A five-phase stepper motor has a stator built of 35 equal layers, 17.5 mm high in all. Design the layer.
- Rotor: Ø26 with 50 teeth, each 0.65 mm wide at the tip. The air gap is 0.1 mm.
- Each phase has two coils in series, on opposite sides. They are wound in place with 0.22 mm wire, over a moulded liner about 1 mm thick.
- The phases must pull in turn, a fifth of a rotor tooth pitch apart.
- The motor's outline is 42 mm square. Castings at both ends centre the stack in Ø50 H7 bores at its corners.
- Four M3 screws on a 32 mm square run past the stack.
- At 900 rpm the field alternates at 750 Hz.
- 70,000 layers a year.

Five phases of two coils make ten poles, 36° apart. The rotor's pitch is 7.2°, so each pole's teeth are shifted by 1.44° from the last. Where the shift jumps back, four teeth per pole leave a 5.8° opening, 1.3 mm wide, for winding. A fifth tooth would overlap its neighbour there.

The sheet is 0.5 mm M400-50A, thin to limit eddy currents at 750 Hz. Such fine teeth, 70,000 times a year, call for a progressive die.

Four teeth of 0.65 mm feed 2.6 mm of flux width into a neck 2.8 mm wide. The flux then splits, and the yoke is still 2.2 mm at its thinnest, beside the screws.

Punching can't centre a 0.1 mm gap, so the Ø26.2 bore and the Ø49.99 corners are ground true to each other. The screws pass through 3.4 mm slots that open at the corners.

CAD program (CadQuery, mm):

```python
"""Stator lamination. The tie screws pass through open slots in the corners."""

import math
import cadquery as cq

frame = 42
sheet = 0.5
register_d = 50
tie_square = 32
tie_hole_d = 3.4
poles, rotor_teeth, pole_teeth = 10, 50, 4
pole_pitch, tooth_pitch = 360 / poles, 360 / rotor_teeth
rotor_d, air_gap, tooth_width, tooth_depth = 26, 0.1, 0.65, 0.5
stator_d, stator_bore = register_d - 0.01, rotor_d + 2 * air_gap  # g6 corners in H7 registers centre the air gap
neck, shoe_r, yoke_r = 2.8, 14.2, 18.7
liner_lip = 3.5


def polar(r, degrees):
    return r * math.cos(math.radians(degrees)), r * math.sin(math.radians(degrees))


def grid(across, up):
    return [(a * across / 2, b * up / 2) for a, b in ((1, 1), (-1, 1), (-1, -1), (1, -1))]


pole_angles = [pole_pitch * (k + 0.5) for k in range(poles)]


def in_slot(along, across, side):
    """A point given along and across the pole on one side (1 or -1) of the slot that lies on +x."""
    a = math.radians(pole_pitch / 2)
    return along * math.cos(a) + across * math.sin(a), side * (along * math.sin(a) - across * math.cos(a))


def slot_wall(inset, lip):
    """The corners of a slot's wall, set in by inset, from the lip of one pole shoe round to the other."""
    side = [(shoe_r + inset, lip), (shoe_r + inset, neck / 2 + inset), (math.sqrt((yoke_r - inset) ** 2 - (neck / 2 + inset) ** 2), neck / 2 + inset)]
    return [in_slot(*p, -1) for p in side] + [(yoke_r - inset, 0)] + [in_slot(*p, 1) for p in reversed(side)]


def slot_cutter(inset):
    corners = slot_wall(inset, liner_lip)
    return (
        cq.Workplane("XY")
        .polyline(corners[:3])
        .threePointArc(corners[3], corners[4])
        .lineTo(*corners[5])
        .lineTo(*corners[6])
        .close()
        .extrude(sheet)
    )


def stator_teeth():
    """The angle of each stator tooth, pole by pole."""
    return [[angle + tooth_pitch * ((k % 5 - 2) / 5 + t - (pole_teeth - 1) / 2) for t in range(pole_teeth)] for k, angle in enumerate(pole_angles)]


def stator_gaps():
    """The gaps between the stator's teeth as (from angle, to angle, outer radius): shallow within a pole, open between poles."""
    half = math.degrees(tooth_width / stator_bore)
    teeth = [a for pole in stator_teeth() for a in pole]
    return [(a + half, b - half, stator_bore / 2 + tooth_depth if (k + 1) % pole_teeth else shoe_r + 1) for k, (a, b) in enumerate(zip(teeth, teeth[1:] + [teeth[0] + 360]))]


lamination = (
    cq.Workplane("XY")
    .rect(frame, frame)
    .extrude(sheet)
    .intersect(cq.Workplane("XY").circle(stator_d / 2).extrude(sheet))
)

# Open tie slots, centred on the corners of the frame
tie_slot_length = (frame - tie_square) * math.sqrt(2) + tie_hole_d
frame_corners = grid(frame, frame)
for spots, angle in ((frame_corners[::2], 45), (frame_corners[1::2], -45)):
    lamination = lamination.cut(
        cq.Workplane("XY").pushPoints(spots).slot2D(tie_slot_length, tie_hole_d, angle).extrude(sheet)
    )

lamination = lamination.cut(cq.Workplane("XY").circle(stator_bore / 2).extrude(sheet))

slot = slot_cutter(0)
for k in range(poles):
    lamination = lamination.cut(slot.rotate((0, 0, 0), (0, 0, 1), k * pole_pitch))

gaps = cq.Workplane("XY")
for a, b, r in stator_gaps():
    gaps = gaps.polyline([polar(rotor_d / 2, a), polar(r, a), polar(r, b), polar(rotor_d / 2, b)]).close()
lamination = lamination.cut(gaps.extrude(sheet))

result = lamination
```
